Purpose: the pin on which a drone's aileron swings, and which the workshop pulls out to take the aileron off. All positions run outward from the aileron's inner end.
- Six brass bushes in line, bore 1.55 mm, 6 mm long, in pairs near 80, 200 and 320. Neighbouring bushes, one fixed and one in the aileron, are 1.4 mm apart.
- The blind hole at the far end stops at 441.8.
- The pin goes in from the wing's joint, through a guide tube of 2 mm bore that lies from -203.5 to -4.5. Pliers need about 10 mm to grip beyond the tube. They reach the pin in a pocket 8 mm wide, which runs from the joint's face at -214.3 to -208.5; from there to the tube the pin lies in a groove 3.3 mm wide. With the wing joined, the inner wing closes that face and keeps the pin in.
- Worst load: 45 N across one gap between bushes, with the servo stalled. Travel ±20°.
- Rain and dust, no regular oiling.
- 120 a year.

A pin that has to slide through six bushes must be straight, smooth and free of rust. Straightened 304 stainless wire is all three as bought, and it runs on brass without oil. It only has to be cut and chamfered.

The diameter is 1.5 mm, 0.05 mm under the bores. Across the 1.4 mm gap, 45 N shears it at 25 MPa and bends it at roughly 95 MPa, so strength doesn't call for more.

The length is 655 mm. From 0.3 mm short of the blind hole's end, that brings the inner end to -213.5, 10 mm outside the guide tube. But the pocket ends at -208.5, so the pliers reach only 5 mm of the pin, half of what they need. The joint's face leaves no room for a longer pin, so the designer of the block with the pocket is asked to make the pocket 5 mm deeper, as far as the tube at -203.5. The pliers then have the full 10 mm from -213.5 to -203.5, the tube's seat loses nothing, and the pin stays as it is.

Both ends have a 0.4 mm chamfer. The leading one finds each bush in turn where nobody can see it, and with the same point on both ends the wire can't be put in the wrong way round.

CAD program (CadQuery, mm):

```python
"""Aileron wire, along z. Its inner end, z = 0, lies at -213.5 as the brief counts, from the aileron's inner end."""

import math
import cadquery as cq

ENDS = (214, 648)
HINGE_Y = (87, 63)
WIRE_LEAD = 213.5
HINGE_D = 1.5
HINGE_TAIL = 7
HINGE_POINT = 0.4

hinge_length = math.hypot(ENDS[1] - ENDS[0], HINGE_Y[1] - HINGE_Y[0])
wire_length = math.floor(WIRE_LEAD + hinge_length + HINGE_TAIL)

wire = (
    cq.Workplane("XY")
    .circle(HINGE_D / 2)
    .extrude(wire_length)
    .edges("%CIRCLE")
    .chamfer(HINGE_POINT)
)

result = wire
```
